- Meters warm, thick oil for one needle; 1,200 a year. Food contact.
- Runs in an 8 mm reamed bore of soft stainless steel, over a 40 mm stroke.
- Datum: the ledge in a moving crossbar that lifts the plunger. The ledge's hole is 9 mm; above it is a 13 mm pocket.
- At the end of the stroke the valve's surface is 50.5 mm below the ledge. Little air may remain there. The bore's mouth is then 2.5 mm below the ledge; at the start of the stroke it is 42.5 mm below.
- A spring of 12 mm outside and 8.8 inside pushes down on the plunger from 2.5 mm above the ledge, with 105 N.
- If the needle blocks, the plunger stays behind against the spring. It must then break a light beam, 23 mm above the ledge, through a 5 mm hole.
- Working pressure: 16 bar. It must seal, and be replaceable by hand.

A soft plunger in a soft stainless bore would gall, so this one is 420, turned with grinding stock, hardened and ground to 7.94 mm.

The shaft is 50 mm long and ends 0.5 mm above the valve. An O-ring groove, 5.5 mm in diameter and 2 wide, sits 3 mm from the tip, so the seal stays in the bore over the whole stroke. Even there 105 N makes only 4.4 MPa.

A head of 12 × 2.5 mm rests on the ledge and carries the spring. Shaft and head each have 0.5 mm of air all round in the crossbar, so the plunger follows its own bore and not the crossbar's errors.

Above the head a 4 mm tail passes up inside the spring. It ends 22 mm above the ledge, 1 mm under the beam. At 16 bar the oil pushes with 80 N, which leaves 25 N of the spring's force for the seal's friction. Beyond that the plunger stays behind, and after 1 mm its tail reaches the beam.

The part in build123d (millimetres):

```python
"""Plunger. Its tip is z = 0, and the crossbar's ledge is at z = 50. The crossbar lifts it by its head and pushes it through a spring. Over about 20 bar it stays behind, and its tail rises into the light beam."""

from build123d import *

GLAND_DEPTH = 1.25
GLAND_W = 2
BORE_D, PLUNGER_PLAY, PLUNGER_L, PLUNGER_HEAD_D, PLUNGER_HEAD_T, PLUNGER_SEAL, PLUNGER_TAIL = 8, 0.06, 50, 12, 2.5, 3, (4, 19.5)
LEAD_IN = 0.5


def outline(*points):
    with BuildSketch() as shape:
        with BuildLine():
            Polyline(*points, close=True)
        make_face()
    return shape.sketch


def turned(*profile):
    """Revolves a half section, given as (radius, z), about z."""
    revolve(Plane.XZ * outline(*profile), Axis.Z)


def groove(d, z, width, outside=30):
    revolve(Plane.XZ * outline((d / 2, z), (outside, z), (outside, z + width), (d / 2, z + width)), Axis.Z, mode=Mode.SUBTRACT)


with BuildPart() as plunger:
    r, head, tail, neck = (BORE_D - PLUNGER_PLAY) / 2, PLUNGER_HEAD_D / 2, PLUNGER_TAIL[0] / 2, PLUNGER_L + PLUNGER_HEAD_T
    turned((0, 0), (r - LEAD_IN, 0), (r, LEAD_IN), (r, PLUNGER_L), (head, PLUNGER_L), (head, neck), (tail, neck), (tail, neck + PLUNGER_TAIL[1]), (0, neck + PLUNGER_TAIL[1]))
    groove(BORE_D - 2 * GLAND_DEPTH, PLUNGER_SEAL - GLAND_W / 2, GLAND_W)

result = plunger.part
```
